- Grips a toothed belt and passes its pull, 80 N at most, to a load cell under a sliding carriage. No force may bypass the cell.
- Datum: the rail's centreline (x) and the underside of the carriage plate (depth).
- The belt runs along the rail at x = 15.4 to 16.7, from 4 to 10 mm deep. Its teeth face the rail: 3 mm pitch, 1.15 mm high.
- The cell's end face has two M3 threads at x = 20.5 and 26.5, 5.5 mm deep, with their axes along the rail.
- Free space: x = 8 to 30, down to 17 mm deep.
- The belt must be clamped and released from the side, through the wall at x = 30, with the carriage in place.
- 20 a year.

Both jaws are one piece of printed PA12, joined by a 2 mm hinge above the belt. The slot between them is 1.2 mm wide for a belt 1.3 mm thick, so it grips when two tapping screws draw it shut. The screws lie below the belt and point sideways, where a driver reaches them through the wall.

Five whole pockets in the inner jaw take the belt's teeth. At 80 N each carries 16 N on about 7 mm², or 2.3 MPa, which PA12 bears. Holding by teeth means the pull does not rely on friction.

The jaw is 18 mm long, or six pitches, so one more tooth straddles each end face. With the five pockets alone, these two teeth would meet 0.95 mm of solid jaw and the belt would not seat. Each end of the inner jaw therefore has a half pocket, 0.95 mm long and as deep as the others. The sum above leaves these two out.

An arm on the outer side reaches across to the load cell, with two 3.4 mm holes through its 18 mm length for M3 screws. Its top stays 0.7 mm below the carriage plate and its side 0.7 mm from the wall, so all the pull goes through the cell. Printing forms slot and pockets without tooling.

The model, in build123d:

```python
"""Belt clamp. x is measured from the rail's centreline, y runs along the rail and z points up:
the underside of the carriage plate is at z = 19, the load cell's end face at y = 504."""

import math
from build123d import *

CLEAR = {2.5: 2.9, 3: 3.4, 4: 4.5, 5: 5.5, 6: 6.6, 8: 9}
SPINE_FLOOR = 6
SLIDER_H = 13
PULLEY_TEETH = 33
BELT_PITCH = 3
BELT_T = 1.3
TOOTH_H, TOOTH_W = 1.15, 1.9
PULLEY_R = PULLEY_TEETH * BELT_PITCH / 2 / math.pi
PULLEY_TIP = PULLEY_R - 0.38
CLAMP_Y, CLAMP_L, CLAMP_X, CLAMP_Z, CLAMP_TEETH = 495, 18, (9, 22.3, 29.3), (4, 10.3, 16.3, 18.3), 7
CLAMP_SCREW_Y = 4.5
CLAMP_SCREW_Z = 7.2
CELL_X = 23.5
CELL_W = 11
CELL_Y = CLAMP_Y + CLAMP_L / 2
DECK_Z = SPINE_FLOOR + SLIDER_H
LOW = (Align.CENTER, Align.CENTER, Align.MIN)
HIGH = (Align.CENTER, Align.CENTER, Align.MAX)


def outline(plane, points, radius=0.0):
    with BuildSketch(plane) as sketch:
        with BuildLine():
            Polyline(*points, close=True)
        make_face()
        if radius:
            fillet(sketch.vertices(), radius)
    return sketch.sketch


def plate(plane, x0, x1, y0, y1, radius=0.0):
    return outline(plane, [(x0, y0), (x1, y0), (x1, y1), (x0, y1)], radius)


def facing(at, way):
    """A place on a face whose normal is way."""
    return Location(Plane(origin=at, z_dir=way))


def drill(places, d, depth):
    with Locations(*places):
        Cylinder(d / 2, depth, align=HIGH, mode=Mode.SUBTRACT)


def across_y(y):
    """The plane at y, with x across and z up."""
    return Plane.XZ.offset(-y)


CLAMP_SCREWS = [facing((CLAMP_X[1], CLAMP_Y + side * CLAMP_SCREW_Y, CLAMP_SCREW_Z), (1, 0, 0)) for side in (-1, 1)]
CELL_LIVE_HOLES = [facing((CELL_X + x, CELL_Y, DECK_Z - CELL_W / 2), (0, -1, 0)) for x in (-3, 3)]

(inner, seat, outer), (bottom, step, hinge, top) = CLAMP_X, CLAMP_Z
y0, slit = CLAMP_Y - CLAMP_L / 2, (PULLEY_TIP + 0.05, PULLEY_TIP + BELT_T - 0.05)
with BuildPart() as clamp:
    extrude(outline(across_y(y0), [(inner, bottom), (seat, bottom), (seat, step), (outer, step), (outer, top), (inner, top)], 0.3), CLAMP_L, dir=(0, 1, 0))
    extrude(plate(Plane.XY, *slit, y0, CELL_Y), hinge, mode=Mode.SUBTRACT)
    # The belt's teeth lie in pockets of the inner jaw; the first and last are half pockets, open at its end faces
    with Locations((PULLEY_TIP, CLAMP_Y)), GridLocations(0, BELT_PITCH, 1, CLAMP_TEETH):
        Box(2 * TOOTH_H, TOOTH_W, hinge, align=LOW, mode=Mode.SUBTRACT)
    drill(CLAMP_SCREWS, 2.3, seat - inner)
    drill(CLAMP_SCREWS, 3.2, seat - PULLEY_TIP)
    drill([place * Pos(0, 0, CLAMP_L) for place in CELL_LIVE_HOLES], CLEAR[3], CLAMP_L)

result = clamp.part
```
